- One of two supports inside the belly of a 1.4 kg radio-controlled sailplane. They carry the landing wheel and the battery tray.
- Datum: x aft from the nose tip, z up from the ground.
- Belly under the support: z 20.6 at x 170, 17.6 at x 235, 27 at x 300 and 32 at x 328. These heights leave out the bulge round the wheel: from x 268 aft the shell lies lower, at z 20 under the axle and z 24 at x 328.
- Sideways room: 3.4 mm, between wheel hub and shell.
- Wheel axle: 3 mm screw at x 306, z 24.
- Tray: 3 mm thick, underside at z 54, with slots 14.2 x 3.15 at x 240 and 280.
- Cross plate: 3 mm thick, at x 183, notched from below up to z 38.
- Battery strap: 14 mm wide, passing under the tray at x 208.
- Battery: 180 g, standing at z 59 with its front at x 166. It must not slide forward.
- Load: 34 N up at the axle in a 5 g landing.
- 12,000 a year.

Everything this plate does lies in one plane, so I laser cut it from 3 mm plywood. That fits the 3.4 mm beside the hub. At the axle, 34 N on 3 x 3 mm is 3.8 MPa.

The lower edge follows the belly from x 168 to 268, which gives a glue line of 100 mm. Behind that it hangs clear of the bulge, by up to 8 mm at its end. If this glue held the 34 N alone, 88 mm behind its middle, it would see 34 / 300 + 34 x 88 / 5000 = 0.7 MPa, which is little for glue on wood. A lobe reaches down to z = 20.3 to surround the 3.2 mm axle hole. Its underside climbs aft to a rounded corner at x 312, z 21. A flat one at z 20.2 would cut 0.4 mm into the shell near x 310.5, where the bulge's floor has already risen to z 20.6. The sloping one clears that floor by 0.3 mm, and 1.7 mm of wood stays under the hole. Above the hole, 10 mm of wood takes the upward push before the first lightening slot.

Two 14 mm tabs enter the tray's slots. A 3.15 mm slot from above, down to z = 38, laps with the cross plate. An 18 mm notch lets the strap pass under the tray.

At the front, a horn 8 mm long fore and aft rises to z = 71. It stands 12 mm up the battery's front face and stops it in a hard landing. Four slots take out wood between these points.

The part in FreeCAD (millimetres):

```python
"""Rail. x and y are the fuselage's x and z: it stands on the belly and carries the wheel's axle, and its horn stops the battery."""

import math
import FreeCAD as App
import Part
from FreeCAD import Vector

NOSE_X, TAIL_X = 40, 1068
WALL = 1.0  # thickness of the fuselage's shell
HULL = [  # x, half width, underside, top, fullness above and below (2 is an ellipse)
    (NOSE_X, 20.5, 47.5, 88.5, 2, 2), (58, 29, 40, 102, 2, 2), (82, 37, 32, 117, 2.1, 2), (120, 45, 24, 133, 2.2, 2),
    (170, 51, 17, 148, 2.2, 2), (235, 53, 14, 156, 2.2, 2), (300, 52, 23, 154, 2.2, 1.9), (360, 47, 34, 148, 2.2, 1.9),
    (430, 37, 47, 137, 2.1, 2), (540, 26, 57, 118, 2, 2), (660, 19, 59, 102, 2, 2), (800, 14, 57, 87, 2, 2),
    (945, 11, 53, 75, 3, 2.2), (TAIL_X, 10, 53, 75, 3.5, 2.5)]
WHEEL_X, WHEEL_D = 306, 48
BLISTER = dict(x=305, z=35, long=52, high=19, half=15, edge=3.5, lean=7)
AXLE_D = 3
PLY = 3
TRAY_X = (166, 296)
TRAY_Z = 54
RAIL_X, TABS_X, TAB_L = (168, 328), (240, 280), 14
FOOT_X = 183
LAP_Z = 38
NUT_Z = 49
BATTERY_PAD, BATTERY_STOP = (70, 20, 2), (8, 12)  # hook-and-loop pad; length and height of the horn on each rail
STRAP_X = 208
STRAP_W = 14


def smooth(rows, x):
    """The row at x, on curves through the given rows that never overshoot them."""
    k = min(max(sum(row[0] <= x for row in rows) - 1, 0), len(rows) - 2)
    step = rows[k + 1][0] - rows[k][0]
    t = (x - rows[k][0]) / step

    def slope(j, i):
        p, q = ((rows[m + 1][i] - rows[m][i]) / (rows[m + 1][0] - rows[m][0]) for m in (max(j - 1, 0), min(j, len(rows) - 2)))
        return 2 * p * q / (p + q) if p * q > 0 else 0

    return [(1 + 2 * t) * (1 - t) ** 2 * rows[k][i] + t * (1 - t) ** 2 * step * slope(k, i) + t * t * (3 - 2 * t) * rows[k + 1][i] + t * t * (t - 1) * step * slope(k + 1, i)
            for i in range(1, len(rows[0]))]


def hull_row(x, wall=0, rows=HULL):
    """Half width, underside, top, fullness above and below, and the widest line's height at x, one wall inside the skin."""
    here, ahead, behind = (smooth(rows, x + d) for d in (0, -0.5, 0.5))
    half, low, top = (here[i] + way * wall * math.hypot(1, behind[i] - ahead[i]) for i, way in enumerate((-1, 1, -1)))
    return half, low, top, here[3], here[4], (here[1] + here[2]) / 2


def hull_floor(x, y, wall=WALL):
    """z of the hull's floor at x and y."""
    half, low, _, _, n, mid = hull_row(x, wall)
    return mid - (mid - low) * (1 - (abs(y) / half) ** n) ** (1 / n)


def rounded_outline(corners):
    """A face through corners (x, y, radius)."""
    points = [Vector(x, y, 0) for x, y, _ in corners]
    bends = []  # start, middle and end of each corner's arc
    for i, (_, _, r) in enumerate(corners):
        p = points[i]
        if r:
            u = (points[i - 1] - p).normalize()
            v = (points[(i + 1) % len(points)] - p).normalize()
            half = u.getAngle(v) / 2
            reach = r / math.tan(half)
            middle = p + (u + v).normalize() * (r / math.sin(half) - r)
            bends.append((p + u * reach, middle, p + v * reach))
        else:
            bends.append((p, p, p))
    edges = []
    for i, (start, middle, end) in enumerate(bends):
        if corners[i][2]:
            edges.append(Part.Arc(start, middle, end).toShape())
        edges.append(Part.LineSegment(end, bends[(i + 1) % len(bends)][0]).toShape())
    return Part.Face(Part.Wire(edges))


def slot(x, y, length, width):
    """A face with round ends, centred on x and y; length is overall."""
    r = width / 2
    a = length / 2 - r
    return Part.Face(Part.Wire([
        Part.LineSegment(Vector(x - a, y - r, 0), Vector(x + a, y - r, 0)).toShape(),
        Part.Arc(Vector(x + a, y - r, 0), Vector(x + a + r, y, 0), Vector(x + a, y + r, 0)).toShape(),
        Part.LineSegment(Vector(x + a, y + r, 0), Vector(x - a, y + r, 0)).toShape(),
        Part.Arc(Vector(x - a, y + r, 0), Vector(x - a - r, y, 0), Vector(x - a, y - r, 0)).toShape()]))


def block(x, y, length, width):
    """A box one ply thick, centred on x and y."""
    return Part.makeBox(length, width, PLY, Vector(x - length / 2, y - width / 2, 0))


RAIL_Y = BLISTER["half"] - WALL - PLY  # inner face
SLOT = PLY + 0.15
UP = Vector(0, 0, PLY)

axle, lobe = WHEEL_D / 2, 3.8
steps = [RAIL_X[0] + (RAIL_X[1] - RAIL_X[0]) * k / 6 for k in range(7)]
belly = [Vector(x, hull_floor(x, RAIL_Y + PLY) + 0.1, 0) for x in steps]
edges = [Part.Arc(*belly[k:k + 3]).toShape() for k in (0, 2, 4)]
corners = [belly[-1], Vector(RAIL_X[1], TRAY_Z, 0), Vector(RAIL_X[0], TRAY_Z, 0), belly[0]]
edges += [Part.LineSegment(a, b).toShape() for a, b in zip(corners, corners[1:])]
rail = Part.Face(Part.Wire(edges)).extrude(UP)

bulge = rounded_outline([(WHEEL_X - 22, axle + 6, 0), (WHEEL_X - 9, axle - lobe, 4), (WHEEL_X + 6, axle - lobe + 0.8, 4), (WHEEL_X + 22, axle + 10, 0)])  # climbs aft with the bulge's floor
stop, top = TRAY_X[0] - BATTERY_STOP[0], TRAY_Z + PLY + BATTERY_PAD[2] + BATTERY_STOP[1]
horn = rounded_outline([(RAIL_X[0], LAP_Z + 2, 0), (RAIL_X[0], TRAY_Z, 0), (TRAY_X[0], TRAY_Z, 0), (TRAY_X[0], top, 3), (stop, top, 3), (stop, NUT_Z + 1, 5)])
tabs = [block(x, TRAY_Z, TAB_L, 2 * PLY) for x in TABS_X]
rail = rail.multiFuse([bulge.extrude(UP), horn.extrude(UP)] + tabs).removeSplitter()

cuts = [
    block(FOOT_X, TRAY_Z, SLOT, 2 * (TRAY_Z - LAP_Z)),
    block(STRAP_X, TRAY_Z, STRAP_W + 4, 6),
    Part.makeCylinder(AXLE_D / 2 + 0.1, PLY, Vector(WHEEL_X, axle, 0))]
cuts += [slot(STRAP_X + 32 * k, LAP_Z - 2, 26, 18).extrude(UP) for k in range(3)]  # lightening holes
cuts.append(slot(WHEEL_X + 2, LAP_Z + 4, 24, 12).extrude(UP))
rail = rail.cut(cuts).removeSplitter()

result = rail
Part.show(result)
```
